Two round connectors bring power and signals into a robot's base, and this part holds them over an opening in the cable bracket. From the centre of the opening's face, which is 67 mm long, four M3 threads lie 24.5 mm along and 37.5 mm across. The connectors sit 19 mm to each side of the centre. Each has a 22 mm shell that passes through, a flange 31 mm square and 2.5 mm thick, and four M3 screw holes on a 24.6 mm square. Fitters push and pull the plugs by hand. An M4 earth point is needed here too, reachable from inside. Dry indoor use, 2,000 a year.

Everything this part meets lies in one plane, so a flat blank is enough. I laser it from 2 mm DC01 and zinc it, which also gives the earth terminal a conducting face.

The blank is 66 x 100 mm with 4 mm corners. The shell holes are 22.6 mm, 0.3 mm clear all round, and leave a 15.4 mm web between them to take the push on the plugs.

The eight connector screws go into M3 threads tapped in the sheet. Two millimetres gives four pitches, enough for hand forces, and saves eight loose nuts behind the plate. The four fixing holes are 3.4 mm. The earth hole is 22 mm from the centre along the short side, clear of both flanges, so its terminal can lie flat on the inside.

CAD program (FreeCAD, mm):

```python
"""Connector plate."""

import math

import FreeCAD as App
import Part
from FreeCAD import Vector

CLEAR = {3: 3.4, 4: 4.5, 5: 5.5, 6: 6.6, 8: 9, 10: 11}
COLUMN_REAR = -131
SHEET, SHEET_CORNER = 2, 4
BRACKET_FOOT = [(-180, 384), (-182, 326), (-152, 266), (COLUMN_REAR, 276), (COLUMN_REAR, 324)]  # side profile of the bracket's foot, x and height; the opening's face runs from the second point to the third
LID_SCREW_Y = 38.5
LID_GAP = 1
INLET_Y = 19
INLET_SCREW_END = 9
INLET_PLATE_W = 100
INLET_PITCH = 24.6
INLET_SHELL = 22


def corners_of(length, width, centre=(0, 0)):
    return [(centre[0] + x * length / 2, centre[1] + y * width / 2) for x, y in ((1, 1), (-1, 1), (-1, -1), (1, -1))]


def round_holes(points, diameter):
    return [Part.makeCylinder(diameter / 2, SHEET + 2, Vector(x, y, -1)) for x, y in points]


INLET_FACE_L = math.dist(*BRACKET_FOOT[1:3])
INLETS = [(0, INLET_Y), (0, -INLET_Y)]
INLET_SCREWS = [hole for inlet in INLETS for hole in corners_of(INLET_PITCH, INLET_PITCH, inlet)]
INLET_HOLES = corners_of(INLET_FACE_L - 2 * INLET_SCREW_END, 2 * LID_SCREW_Y - 2)
INLET_EARTH = (-22, 0)

length = INLET_FACE_L - LID_GAP
plate = Part.makeBox(length, INLET_PLATE_W, SHEET, Vector(-length / 2, -INLET_PLATE_W / 2, 0))
plate = plate.makeFillet(SHEET_CORNER, [e for e in plate.Edges if e.BoundBox.ZLength > SHEET / 2])
plate = plate.cut(
    round_holes(INLET_HOLES, CLEAR[3])
    + round_holes(INLETS, INLET_SHELL + 0.6)
    + round_holes(INLET_SCREWS, 3)
    + round_holes([INLET_EARTH], 4)
)

result = plate
Part.show(result)
```
